A placement machine's gantry hangs from a bridge under the roof. One support stands under each end of the bridge; 600 are needed a year.

Heights are from the base's top, y from the machine's middle.

- Two steel girders, 60 mm wide, rest on it at y = -180 and 180, with their undersides at 615.4.
- A conveyor runs through it: rails and motors fill y = -230 to 230, from 129 to 198 high.
- Along the line there are 95 mm between the gantry's end of travel and the side panel. A 20 mm buffer and a limit switch, at y = 62 and -62, 565 high, share this room.
- The side panel is held at y = ±150, at 29 and 574 high.
- The drive pushes along the line with 347 N on each support. The top may move 0.02 mm at most; the bridge keeps it upright.

The push comes across the support's thin direction, so thickness decides the stiffness. I take 60 mm S235 plate. Beside the conveyor's window two legs of 60 x 60 mm remain, and over the 561 mm above the sill they give 347 x 561³ / (12 x 210,000 x 2.16 million) = 0.011 mm.

Plate this thick is flame-cut. Foot and head are then ground, because they set the bridge's height, and the holes are drilled and tapped.

The window is 500 mm wide and runs from 54 to 244 high, which clears the conveyor's motors by 20 mm a side. Its sill takes eight M12 screws in two rows and two dowels, reamed together with the base. A second window takes out 26 kg. The plate narrows from 620 mm at the foot to 430 at the head, just wider than the girders, with four M10 threads under each.

CAD program (FreeCAD, mm):

```python
"""Gantry support. 60 thick, on two rows of bolts: the pair gives 0.01 under the X drive's rated thrust.
Heights are from the floor; the base's top is at 716. Drawn at the +x end; the support at the other end is turned half round
and carries the buffer and the switch, so their holes, here at y = -62 and 62, come to 62 and -62."""

import math
import FreeCAD as App
import Part
from FreeCAD import Vector

PITCH = {2.5: 0.45, 3: 0.5, 4: 0.7, 5: 0.8, 6: 1, 8: 1.25, 10: 1.5, 12: 1.75, 20: 2.5, 24: 3}  # ISO 261
CLEAR = {3: 3.4, 4: 4.5, 5: 5.5, 6: 6.6, 8: 9, 10: 11, 12: 13.5}  # ISO 273


def grid(us, vs):
    return [(u, v) for u in us for v in vs]


def both(v, about=0):
    return (about - v, about + v)


def middle(span):
    return (span[0] + span[1]) / 2


def flipped(span):
    return (-span[1], -span[0])


TOP = 1409
SHEET = 2
GROUND = 0.4  # what grinding takes off a seat of the welded base and bridge
BASE_Z = (696 + GROUND, 716)
BASE_TOP = BASE_Z[1]
STAY_T = 6
SUPPORT_X, SUPPORT_HALF, SILL_Z = (673, 733), 310, 770
SUPPORT_ROWS = both(15, middle(SUPPORT_X))
SUPPORT_BOLTS, SUPPORT_DOWELS, SIDE_PILLARS = grid(SUPPORT_ROWS, (-210, -110, 110, 210)), both(160), grid(both(150), (745, 1290))
DECK_Z = (TOP - SHEET - STAY_T - 10, TOP - SHEET - STAY_T)
GIRDER_Y, GIRDER = 180, 60
GIRDER_Z = (DECK_Z[0] - GIRDER + GROUND, DECK_Z[0])
GIRDER_BOLTS = grid(flipped(SUPPORT_ROWS) + SUPPORT_ROWS, both(15))
SADDLE_Z = (GIRDER_Z[0] - 60, GIRDER_Z[0] - 40)
X_BUFFER = (62, middle(SADDLE_Z))
X_SWITCH = (-62, middle(SADDLE_Z))


def point(axis, at, uv):
    return Vector(*{"X": (at, uv[0], uv[1]), "Y": (uv[0], at, uv[1]), "Z": (uv[0], uv[1], at)}[axis])


def outline(axis, height, corners):
    """A face through corners (u, v), or (u, v, radius) where one is rounded."""
    ends = []
    for before, corner, after in zip(corners[-1:] + corners[:-1], corners, corners[1:] + corners[:1]):
        at = point(axis, height, corner)
        if len(corner) == 2:
            ends.append([at])
            continue
        back, on = (point(axis, height, before) - at).normalize(), (point(axis, height, after) - at).normalize()
        half, r = back.getAngle(on) / 2, corner[2]
        inward = (back + on).normalize()
        ends.append([at + back * (r / math.tan(half)), at + inward * (r / math.sin(half) - r), at + on * (r / math.tan(half))])
    return chain(ends)


def chain(ends):
    """A face of points and three-point arcs, joined by lines."""
    edges = []
    for this, following in zip(ends, ends[1:] + ends[:1]):
        if len(this) == 3:
            edges.append(Part.Arc(*this).toShape())
        if (this[-1] - following[0]).Length > 1e-6:
            edges.append(Part.LineSegment(this[-1], following[0]).toShape())
    return Part.Face(Part.Wire(edges))


def rect(us, vs, r=0):
    return [(u, v, r) if r else (u, v) for u, v in ((us[0], vs[0]), (us[1], vs[0]), (us[1], vs[1]), (us[0], vs[1]))]


def mirrored(half):
    """A closed outline from its right half."""
    return half + [(-c[0], *c[1:]) for c in reversed(half)]


def prism(axis, span, corners):
    """Extrudes an outline along an axis, over a span."""
    return outline(axis, span[0], corners).extrude(point(axis, span[1] - span[0], (0, 0)))


def bore(axis, span, points, d):
    return [Part.makeCylinder(d / 2, span[1] - span[0], point(axis, span[0], p), point(axis, 1, (0, 0))) for p in points]


def point_of(d):
    return d / 2 / math.tan(math.radians(59))


def tapped(axis, span, points, size):
    """Blind threads from the face span[0] to span[1], drilled three pitches deeper."""
    depth = abs(span[1] - span[0])
    core = round(size - PITCH[size] + 0.01, 1)
    deep = depth + 3 * PITCH[size]
    way = point(axis, 1 if span[1] > span[0] else -1, (0, 0))
    holes = []
    for p in points:
        at = point(axis, span[0], p)
        holes.append(Part.makeCylinder(size / 2, depth, at, way))
        holes.append(Part.makeCylinder(core / 2, deep - depth, at + way * depth, way))
        holes.append(Part.makeCone(core / 2, 0, point_of(core), at + way * deep, way))
    return holes


frame = prism("X", SUPPORT_X, mirrored([(SUPPORT_HALF, BASE_TOP), (SUPPORT_HALF, 980, 40), (215, GIRDER_Z[0])]))
frame = frame.cut(prism("X", SUPPORT_X, rect(both(SUPPORT_HALF - 60), (SILL_Z, 960), 15)))
frame = frame.cut(prism("X", SUPPORT_X, rect(both(140), (1020, 1220), 30)))
frame = frame.cut(bore("Z", (BASE_TOP, SILL_Z), SUPPORT_BOLTS, CLEAR[12]))
frame = frame.cut(bore("Z", (BASE_TOP, SILL_Z), grid([middle(SUPPORT_X)], SUPPORT_DOWELS), 10))
frame = frame.cut(tapped("Z", (GIRDER_Z[0], GIRDER_Z[0] - 23), [(x, y + v) for y in both(GIRDER_Y) for x, v in GIRDER_BOLTS if x > 0], 10))
frame = frame.cut(tapped("X", (SUPPORT_X[1], SUPPORT_X[1] - 10), SIDE_PILLARS, 5))
frame = frame.cut(tapped("X", (SUPPORT_X[0], SUPPORT_X[0] + 11), [(-X_BUFFER[0], X_BUFFER[1])], 6))
frame = frame.cut(bore("X", (SUPPORT_X[0], SUPPORT_X[0] + 22), [(-X_SWITCH[0], X_SWITCH[1])], 8))
frame = frame.cut(bore("X", SUPPORT_X, [(-X_SWITCH[0], X_SWITCH[1])], 7))  # way for the switch's cable

result = frame
Part.show(result)
```
